Cover the place where a servo motor's power lead enters its side, and hold the lead. 3,000 a year, IP54, 220 V inside, casing up to 90 °C.

Heights are from the motor's side face, lengths z from its mounting face. The face is flat over 36 mm of width and ends at z 55. It has M3 threads at z 30 and 50, 11 mm to each side of the middle, an earth screw at z 46 and a wire slot, 10 x 3.6, at z 51. Rigid parts may stand 20 mm high.

The 6 mm lead runs along the motor from the output side, its centre 7 mm high. Moulded on it is a rubber anchor: two flanges, 11.4 square, 5 mm apart, with a neck 8.2 wide between them, round on top and flat toward the motor, to be squeezed into an 8 mm inlet. It must resist pull, push and twist. A 1.5 mm foam seal goes beneath you and should be squeezed to 1 mm.

It must insulate, resist flame and stand 90 °C, so I mould it in PBT-GF30 V0.

The foot is 31 x 30 and 2.5 thick, from z 25 to 55, and takes in all four screws. Collars 1 mm high round the screw holes stop on the motor's face, so the foam is always squeezed by the same third.

The hump is 16 wide, 14 high and has 2 mm walls. With the collars it stands 15 mm off the motor. Its far end slopes down.

The end wall is 5 thick, to fill the space between the anchor's flanges; those take pull and push. The room inside is 12 wide, so the 11.4 mm flange can't turn. The inlet is an arch 8 wide, open toward the motor: the anchor's neck slides in from below, and the seal closes it.

The hump covers slot and earth screw. Its sides have 1° of draft.

The model, in CadQuery:

```python
"""Hood. z = 0 is the face on the gasket, with the collars below it; y runs along the motor from the end where the lead enters."""

import cadquery as cq

CLEAR = {3: 3.4, 4: 4.5, 5: 5.5}
MOULD_DRAFT = 1
INSIDE_R = 0.6
EDGE_R = 1.5
CAP_WALL = 2
HOOD_L = 30
HOOD_W = 31
HOOD_FOOT = 2.5
HOOD_R = 2
HUMP_W, HUMP_H, HUMP_SLOPE_L, HUMP_END_H = 16, 14, 10, 5.5
HOOD_SCREW_Y = 11
HOOD_SCREW_IN = 5
COLLAR_D = 5.6
COLLAR_H = 1
INLET_D, INLET_H, INLET_WALL = 8, 6, 5

HOOD_HOLES = [(side * HOOD_SCREW_Y, y) for y in (HOOD_SCREW_IN, HOOD_L - HOOD_SCREW_IN) for side in (1, -1)]


def hump(inset):
    """The raised part of the hood, or with an inset the room inside it."""
    start, end = INLET_WALL if inset else 0, HOOD_L - inset
    outline = cq.Sketch().rect(HUMP_W - 2 * inset, end - start).vertices().fillet(HOOD_R - inset / 2).reset()
    slope = cq.Plane(origin=(0, HOOD_L, HUMP_END_H), xDir=(1, 0, 0), normal=(0, HUMP_H - HUMP_END_H, HUMP_SLOPE_L))
    above = cq.Workplane(slope).workplane(offset=-inset).rect(4 * HOOD_L, 4 * HOOD_L).extrude(HOOD_L)
    return (
        cq.Workplane("XY", origin=(0, (start + end) / 2, 0))
        .placeSketch(outline)
        .extrude(HUMP_H - inset, taper=MOULD_DRAFT)
        .cut(above)
        .edges()
        .filter(lambda e: min(e.startPoint().z, e.endPoint().z) > HOOD_FOOT)
        .fillet(INSIDE_R if inset else EDGE_R)
    )


foot = (
    cq.Workplane("XY")
    .center(0, HOOD_L / 2)
    .rect(HOOD_W, HOOD_L)
    .extrude(HOOD_FOOT)
    .edges("|Z")
    .fillet(HOOD_R)
)
holes = cq.Workplane("XY").pushPoints(HOOD_HOLES).circle(CLEAR[3] / 2).extrude(HOOD_FOOT)
collars = (
    cq.Workplane("XY")
    .pushPoints(HOOD_HOLES)
    .circle(COLLAR_D / 2)
    .pushPoints(HOOD_HOLES)
    .circle(CLEAR[3] / 2)
    .extrude(-COLLAR_H)
)

# The hood's inlet about the lead's centre, open toward the motor.
inlet = (
    cq.Workplane("XZ")
    .moveTo(-INLET_D / 2, 0)
    .lineTo(INLET_D / 2, 0)
    .lineTo(INLET_D / 2, INLET_H)
    .threePointArc((0, INLET_H + INLET_D / 2), (-INLET_D / 2, INLET_H))
    .close()
    .extrude(-INLET_WALL - CAP_WALL)
)

result = foot.cut(holes).union(collars).union(hump(0)).cut(hump(CAP_WALL)).cut(inlet)
```
